An air shower of 345 kg is lifted by four eye bolts, each in a threaded boss under the lid of a side case. The lid is only 1 mm sheet. We need a piece under the lid that leads the boss's pull into the lid's flanges, and so into the walls.

Take the boss's axis at the lid's underside as datum. The boss comes from below: an 18 mm spigot passes up through this piece and the lid, and a 25 mm shoulder bears from beneath. The lid's two long flanges have their inner faces at ±122.9 mm and reach 19 mm down; the bends above them have a 1 mm inside radius.

Assume that two eye bolts take everything: 345 x 9.81 / 2 = 1.7 kN, straight up. It sits indoors, dry, at 5 to 40 °C. Two per booth in this width, 1000 a year.

The pull acts midway between two flanges 246 mm apart, so this is a beam: 1700 N x 0.246 m / 4 = 105 N m. A flat strip 50 wide and 2 thick has a section modulus of only 21 mm³ beside the hole and would fold up.

With legs 40 mm deep, the same 2 mm sheet has about 1450 mm³ there, and the stress is 72 MPa, well below the yield of 304. Hence a channel, laser-cut and folded, its second leg under a gooseneck punch.

The web lies flat under the lid, with an 18.2 mm hole for the spigot; the boss's shoulder presses on it from below.

The legs are 245.6 mm long and end 0.1 mm from the lid's flanges, overlapping them by 15 mm in height for the welds. The web is 3 mm shorter at each end, so that it clears the lid's bends and seats flat.

The model, in build123d:

```python
"""Right lifting bridge, drawn upside down: z = 0 is the lid's underside, and z points down into the case."""

from build123d import *

RIGHT_W = 250
SKIN_T = 1
PLATE_T = 2
FIT = 0.1  # a side, where one folded piece slides into another
BOSS_SPIGOT = 18
BRIDGE_W = 50
BRIDGE_H = 40
BRIDGE_RELIEF = 3


def folded(path, t, radii=None):
    """Section of a folded sheet that lies to the left of the path; inner radii are one thickness unless given."""
    points = [Vector(p) for p in path]
    ways = [(b - a).normalized() for a, b in zip(points, points[1:])]
    lefts = [Vector(-way.Y, way.X) for way in ways]
    shifts = [lefts[0], *((a + b) / (1 + a.dot(b)) for a, b in zip(lefts, lefts[1:])), lefts[-1]]
    others = [p + shift * t for p, shift in zip(points, shifts)]
    with BuildSketch() as section:
        Polygon(*points, *others[::-1], align=None)
        for k, r in enumerate(radii or [t] * (len(path) - 2), 1):
            outer, inner = (points[k], others[k]) if ways[k - 1].cross(ways[k]).Z > 0 else (others[k], points[k])
            fillet(section.vertices().sort_by_distance(outer)[0], r + t)
            fillet(section.vertices().sort_by_distance(inner)[0], r)
    return section.sketch


def channel(width, height, t):
    return folded([(-width / 2, height), (-width / 2, 0), (width / 2, 0), (width / 2, height)], t)


width = RIGHT_W

half = width / 2 - 2 * (SKIN_T + FIT)
with BuildPart() as bridge:
    extrude(Plane.XZ * channel(BRIDGE_W, BRIDGE_H, PLATE_T), half - BRIDGE_RELIEF, both=True)
    with BuildSketch(Plane.XZ):
        with Locations(*[(side * (BRIDGE_W - PLATE_T) / 2, BRIDGE_H / 2 + PLATE_T) for side in (-1, 1)]):
            Rectangle(PLATE_T, BRIDGE_H - 2 * PLATE_T)
    extrude(amount=half, both=True)
    Hole(BOSS_SPIGOT / 2 + FIT)

result = bridge.part
```
